- Front half of a toy robot's round helmet, turned by hand ±45° on the neck; 200,000 a year.
- Datum: helmet's centre; x left, y rearward, z up, mm. Seam at y 0.
- Headband: inner radius 29.48, y -4 to 8. Its crest, 14 wide, runs forward to y -13.5.
- Rear half: 2 mm screws at x ±18, z 14.5 and x ±12, z -22.3. The upper pair's tubes, bore 4.4, reach y -2; the lower end at the seam.
- Neck: 15 across, flange 17.6 at z -26.2 to -24.9, then 14.1 with O-ring 14 x 1.5 at z -23.7.
- Visor: face radius 29.0, flange radius 27.6. Corners x ±24.2, z 5; x ±24.4, z -9; x ±20, z -18.6. Two more corners, at x 0, z 7.9 and -21, are rounded by 120 and 60 mm, so the outline runs there from z 7.0 to -20.6.
- Light board: face at y -12.8, screws x ±8, z 14.
- Ear caps: axis along x at z -2, barrel 16, flange 18.6 inside x 24.9.

The headband fixes the outside as a ball of 29.4 mm radius. I mould the front half in ABS with a 1.7 mm wall and draw it forward from the seam, where a half ball has no undercut.

The visor goes in from behind, and its flange bears on the inside of the wall. A raised rim, 1.8 mm wide and 0.6 mm high, frames the window. A brow and a cap panel, 1 mm and 0.45 mm high, give the face its shape. The cap panel stays below the headband's crest.

At the neck the flange runs between the wall and a rib above it. The rib holds a 16.4 mm seat, which leaves 1.15 mm for the 1.5 mm cord: that squeeze holds the head where it is turned. The two upper screw bosses end at y -1, inside the rear half's tubes, and so line up the halves. The lower two meet their tubes at the seam. Two more bosses carry the light board.

The part in build123d (millimetres):

```python
"""Helmet front."""

import math
from build123d import *

SIDES = (1, -1)
WALL = 1.7
DRAFT = 1
PILOT, BOSS_D, CLEAR_D, WELL_D, SEAT, POST_DRAFT = 1.65, 4.2, 2.3, 4.6, 1.5, 0.8
PLUG_D = 3.6
HELMET_R = 29.4
VISOR = [(0, 7.9, 120), (24.2, 5, 1.5), (24.4, -9, 20), (20, -18.6, 4), (0, -21, 60)]
BROW = [(0, 12.6, 60), (17, 9.8, 20), (26.4, 5.1, 0), (26.4, 2, 0)]
CAP = [(8.5, 24.8, 21), (22.5, 14.5, 19), (25.8, 5.2, 0), (25.8, 1, 0)]
EAR_D = 16
EAR_Z = -2
EAR_X = (23.6, 31, 33.2)
VISOR_FRAME = (1.8, 0.6)  # the raised rim round the visor: width, height
HELMET_SCREWS = [((hand * x, z), spigot) for x, z, spigot in ((18, 14.5, 1), (12, -22.3, 0)) for hand in SIDES]
LIGHT_SCREWS = [(-8, 14), (8, 14)]
BAND_PLUG = (0, 3.6)
FACE_RESTS, DIFFUSER_POSTS = [(-16.5, -17.4), (16.5, -17.4)], [(-12, -6), (12, -6)]  # posts of the rear shell stand behind the visor's rim and the light board
LIGHT_Y = -12.8
BOARD_T = 1.2
NECK_D, NECK_FLANGE, NECK_RING, NECK_BORE = 15, (17.6, -26.2, -24.9), (14, -23.7), 8  # the ring is greased
CORD, SQUEEZE = 1.5, 0.2  # O-ring cord, and the share by which it is squeezed


def facing(axis, at=0):
    """The sketch plane that looks along an axis: y and z are drawn on X, x and z on Y, x and y on Z."""
    return {"x": Plane.YZ.offset(at), "y": Plane.XZ.offset(-at), "z": Plane.XY.offset(at)}[axis]


def spot(axis, at, along):
    return facing(axis, along).from_local_coords(tuple(at))


def outline(points, radius=0):
    """A polygon whose corners are rounded by radius, or by the third number of a point."""
    edges, ends = [], []
    for a, b, c in zip(points[-1:] + points[:-1], points, points[1:] + points[:1]):
        corner, r = Vector(b[:2]), b[2] if len(b) > 2 else radius
        u, v = (Vector(a[:2]) - corner).normalized(), (Vector(c[:2]) - corner).normalized()
        half = math.acos(u.dot(v)) / 2
        ends.append((corner + u * r / math.tan(half), corner + (u + v).normalized() * r * (1 / math.sin(half) - 1), corner + v * r / math.tan(half)))
    for this, after in zip(ends, ends[1:] + ends[:1]):
        if (this[0] - this[2]).length > 1e-6:
            edges.append(Edge.make_three_point_arc(*this))
        edges.append(Edge.make_line(this[2], after[0]))
    return Wire(edges)


def grown(points, by):
    """The corners of a polygon whose sides move outward."""
    turn = math.copysign(1, sum(a[0] * b[1] - a[1] * b[0] for a, b in zip(points, points[1:] + points[:1])))
    out = []
    for a, b, c in zip(points[-1:] + points[:-1], points, points[1:] + points[:1]):
        u, v = (Vector(b[:2]) - Vector(a[:2])).normalized(), (Vector(c[:2]) - Vector(b[:2])).normalized()
        move = Vector(u.Y + v.Y, -u.X - v.X) * (turn * by / (1 + u.dot(v)))
        out.append((b[0] + move.X, b[1] + move.Y, *(max(r + by * turn * math.copysign(1, u.cross(v).Z), 0.1) if r else 0 for r in b[2:])))
    return out


def prism(axis, points, start, end, draft=DRAFT, radius=0):
    """A polygon, true to size at start, drawn to end; it narrows by the draft on its way."""
    points = [(*p[:2], p[2] if len(p) > 2 else radius) for p in points]
    first = facing(axis, start) * outline(points)
    if not draft:
        return Solid.extrude(Face(first), spot(axis, (0, 0), end - start))
    return Solid.make_loft([first, facing(axis, end) * outline(grown(points, -abs(end - start) * math.tan(math.radians(draft))))], ruled=True)


def box(u0, u1, v0, v1):
    return [(u0, v0), (u1, v0), (u1, v1), (u0, v1)]


def both(points):
    """An outline from its right half."""
    return points + [(-p[0], *p[1:]) for p in reversed(points) if p[0]]


def rod(axis, at, d, start, end, draft=0):
    """A post or pin, d across at start; it narrows by the draft on its way to end."""
    base = Plane(spot(axis, at, start), z_dir=spot(axis, (0, 0), end - start))
    length = abs(end - start)
    return Solid.make_cone(d / 2, d / 2 - length * math.tan(math.radians(draft)), length, base) if draft else Solid.make_cylinder(d / 2, length, base)


def turned(axis, at, profile, radius=0):
    """A profile of (radius, place along the axis), revolved."""
    way = spot(axis, (0, 0), 1)
    across = Plane(spot(axis, at, 0), x_dir=facing(axis).x_dir, z_dir=facing(axis).x_dir.cross(way))
    return Solid.revolve(Face(across * outline(profile, radius)), 360, Axis(spot(axis, at, 0), way))


def ball(radius, axis="z"):
    return Solid.make_sphere(radius, facing(axis))


def cut(*tools):
    add(list(tools), mode=Mode.SUBTRACT)


def slab(axis, start, end):
    return prism(axis, box(-150, 150, -150, 150), start, end, 0)


def reach(solid, axis, at, way):
    """How far a solid goes along an axis at that place."""
    hits = solid.find_intersection_points(Axis(spot(axis, at, -100 * way), spot(axis, (0, 0), way)))
    return way * max(way * tuple(point)["xyz".index(axis)] for point, _ in hits)


def hollow(room, fittings=(), proud=None):
    """Takes the room out and leaves ribs and bosses standing in it, on past the seam where they reach into proud."""
    cut(room.cut(*fittings) if fittings else room)
    if proud:
        add([solid for fitting in fittings if (piece := fitting & proud) for solid in piece.solids()])


def boss(axis, at, face, way, d=BOSS_D):
    """A screw boss from its face to the wall; way is where the screw points."""
    return rod(axis, at, d, face, face + 30 * way, -POST_DRAFT)


def hole(axis, at, face, floor):
    return rod(axis, at, PILOT, face, floor, 0.7)


def pilot(axis, at, face, way, room):
    """A pilot hole, cored down to the wall."""
    return hole(axis, at, face, reach(room, axis, at, way) - 0.3 * way)


def well(axis, at, face, way, spigot=1):
    """The tube that leads a screw from outside to the boss of the other half, and takes the boss's tip."""
    return rod(axis, at, WELL_D + 2.4, face + spigot * way, face - 45 * way, -POST_DRAFT)


def well_bore(axis, at, face, way, spigot=1):
    tip = [(BOSS_D / 2 + 0.4, face + 1.01 * way), (BOSS_D / 2 + 0.1, face + 0.6 * way), (BOSS_D / 2 + 0.1, face)] if spigot else []
    seat, far = face - SEAT * way, face - 50 * way
    return turned(axis, at, [(0, face + 1.01 * way), *tip, (CLEAR_D / 2, face if spigot else face + 1.01 * way), (CLEAR_D / 2, seat), (WELL_D / 2, seat),
                             (WELL_D / 2 + 50 * math.tan(math.radians(POST_DRAFT)), far), (0, far)])


def ring_seat(axis, d, start, end, lip):
    """The bore that squeezes an O-ring of bore d between start and end, and closes in behind it as far as lip."""
    seat = d / 2 + CORD * (1 - SQUEEZE)
    return turned(axis, (0, 0), [(0, start), (seat, start), (seat, end), (d / 2 + 0.2, end), (d / 2 + 0.2, lip), (0, lip)])


def half_of(solid, side, wall=0):
    return solid & slab("y", side * bool(wall), -side * 60)


def dome(radius, points, side=1, draft=DRAFT, start=-4):
    """What a front outline covers of a ball."""
    return ball(radius, "y") & prism("y", both(points), start, -33, draft)


def visor_window(grow=0):
    return prism("y", grown(both(VISOR), grow), -3, -33)


SKIRT_Y = -9.5
side = 1

room, way, front, (ring, ring_z) = half_of(ball(HELMET_R - WALL, "y"), side, WALL), -side, side > 0, NECK_RING
with BuildPart() as part:
    add(half_of(ball(HELMET_R, "y"), side))
    if front:
        add([dome(HELMET_R + 0.45, CAP), dome(HELMET_R + 1, BROW)])
        add(ball(HELMET_R + VISOR_FRAME[1], "y") & prism("y", grown(both(VISOR), VISOR_FRAME[0]), -4, -33))
    fittings = [prism("y", box(-13, 13, NECK_FLANGE[2] + 0.35, ring_z + 1.7), 0, way * 25, -0.8)]
    if front:
        fittings += [boss("y", at, -spigot, -1) for at, spigot in HELMET_SCREWS] + [boss("y", at, LIGHT_Y, -1) for at in LIGHT_SCREWS]
    else:
        tip = NECK_BORE / 2 / math.sqrt(2) + 0.1
        fittings += [well("y", at, -spigot, -1, spigot) for at, spigot in HELMET_SCREWS] + [prism("y", box(-3.4, 3.4, HELMET_R - 3.3, 31), 0, 12, -0.8)]
        fittings += [prism("y", box(hand * (EAR_X[0] - 1.9), hand * (EAR_X[0] - 0.25), EAR_Z - 6, EAR_Z + 6), SKIRT_Y + 0.05, 25, -0.6) for hand in SIDES]  # they back ear cap and visor
        fittings += [rod("y", at, 2.8, y + 0.05, 30, -POST_DRAFT) for places, y in ((FACE_RESTS, SKIRT_Y), (DIFFUSER_POSTS, LIGHT_Y + BOARD_T)) for at in places]
        stop = prism("y", box(-5.6, 5.6, ring_z + 1, ring_z + 5.4), 0, 25, -0.8) - prism("y", box(-2.7, 2.7, ring_z, ring_z + 4), 0, 25, 0.8)
        fittings += [stop & prism("z", both([(tip, tip + 0.05), (7, 7.05), (7, 30)]), -30, 0, 0)]
    hollow(room, fittings, slab("y", 0, side * 12))
    cut(rod("z", (0, 0), NECK_D + 0.3, -31, NECK_FLANGE[1]), rod("z", (0, 0), NECK_FLANGE[0] + 0.5, NECK_FLANGE[1] - 0.1, NECK_FLANGE[2] + 0.1), ring_seat("z", ring, NECK_FLANGE[2], ring_z + 0.9, ring_z + 2))
    cut(*[rod("x", (0, EAR_Z), EAR_D + 0.3, hand * 24, hand * 32) for hand in SIDES])
    if front:
        cut(visor_window(), *[pilot("y", at, -spigot, -1, room) for at, spigot in HELMET_SCREWS], *[pilot("y", at, LIGHT_Y, -1, room) for at in LIGHT_SCREWS])
    else:
        cut(rod("z", BAND_PLUG, PLUG_D, HELMET_R - 3.6, 31, -0.6), *[well_bore("y", at, -spigot, -1, spigot) for at, spigot in HELMET_SCREWS])

result = part.part
```
